We need an end wall for the battery bay of a tracked robot, the same piece at front and rear. Datums are the hull's inner floor, its centreline and the wall's battery-side face.

The hull is 360.5 mm wide inside, with a 6 mm bend radius along the floor. A row of four batteries, 120 kg in all, presses on the wall. At the rear, two M10 jack screws, in nuts welded to the wall's back, push the row from 95 mm either side of centre, 107 mm up, with about 1 kN each. A 50 % ramp adds 0.5 kN.

Two hold-down bars rest on the wall 221 mm up, 60 mm either side of centre. Their M8 screws stand 23 mm behind the face, in nuts welded on from below. At the rear a battery lead crosses 115 mm to one side of centre, above 205 mm. Water on the floor must get past along the hull's sides. It is damp in there. 80 a year.

The wall takes about 2.5 kN from the row and gives the hold-down bars a seat. I cut it from 4.76 mm S235 and fold it once, so wall and seat are one piece. It is welded into the hull and powder-coated.

The flange reaches 37 mm back from the battery face, which leaves 14 mm behind the centres of the 9 mm bar holes. Only the middle 170 mm rises to the flange. Outside that the wall stops 198 mm above the floor, so the battery lead passes over it freely. This also keeps the fold short and clear of the shoulders.

The lower corners are cut off at 16 mm. They clear the hull's bend and leave a path for water. Both walls get the two 11 mm jack holes, though only the rear one uses them, so there is one part to cut and no wrong end to fit it.

CAD program (CadQuery, mm):

```python
"""Battery bulkhead. Its face toward the batteries is at x = 0, and the hull's inner floor at z = 64.76; the clamp bars screw to its flange."""

import cadquery as cq

SHEET_5 = 4.76
BEND_R = {SHEET_5: 6}
CLEAR = {3: 3.4, 4: 4.5, 5: 5.5, 6: 6.6, 8: 9, 10: 11, 12: 13.5, 16: 17.5}
SEAM = 0.1  # gap at a weld
HULL_HALF = 185
HULL_FLOOR = 60
HULL_IN, FLOOR_TOP = HULL_HALF - SHEET_5, HULL_FLOOR + SHEET_5
LIMBER = 16  # the bulkheads' corners are cut off, and let water run along the hull's sides
BATTERY_H = 211
MAT = 3
BAY_FLANGE = 37
JACK_SCREWS = [(s * 95, 172) for s in (-1, 1)]  # y, z: they clamp a row of batteries that is up to 10 longer or shorter
BATTERY_Z = FLOOR_TOP + MAT
BATTERY_TOP = BATTERY_Z + BATTERY_H
CLAMP_Y = 60
CLAMP_REACH = 23
CLAMP_PAD = 10
CLAMP_Z = BATTERY_TOP + 0.7 * CLAMP_PAD  # foam pads take up the batteries' differing heights

half, shoulder = HULL_IN - SEAM, BATTERY_TOP - 16

plate = (
    cq.Workplane("XZ")
    .polyline([
        (0, FLOOR_TOP),
        (0, CLAMP_Z),
        (-BAY_FLANGE, CLAMP_Z),
        (-BAY_FLANGE, CLAMP_Z - SHEET_5),
        (-SHEET_5, CLAMP_Z - SHEET_5),
        (-SHEET_5, FLOOR_TOP),
    ])
    .close()
    .extrude(half, both=True)
    .edges(cq.selectors.NearestToPointSelector((0, 0, CLAMP_Z)))
    .fillet(BEND_R[SHEET_5] + SHEET_5)
    .edges(cq.selectors.NearestToPointSelector((-SHEET_5, 0, CLAMP_Z - SHEET_5)))
    .fillet(BEND_R[SHEET_5])
)

edge = [(half - LIMBER, FLOOR_TOP), (half, FLOOR_TOP + LIMBER), (half, shoulder), (85, shoulder), (85, CLAMP_Z)]
outline = (
    cq.Workplane("YZ")
    .polyline(edge + [(-y, z) for y, z in edge[::-1]])
    .close()
    .extrude(-BAY_FLANGE)
    .edges("|X")
    .edges(cq.selectors.BoxSelector((-BAY_FLANGE, -86, shoulder - 1), (0, 86, shoulder + 1)))
    .fillet(3)
)
plate = plate.intersect(outline)

jack_holes = cq.Workplane("YZ").pushPoints(JACK_SCREWS).circle(CLEAR[10] / 2).extrude(-SHEET_5)
clamp_holes = (
    cq.Workplane("XY", origin=(0, 0, CLAMP_Z))
    .pushPoints([(-CLAMP_REACH, s * CLAMP_Y) for s in (-1, 1)])
    .circle(CLEAR[8] / 2)
    .extrude(-SHEET_5)
)

result = plate.cut(jack_holes).cut(clamp_holes)
```
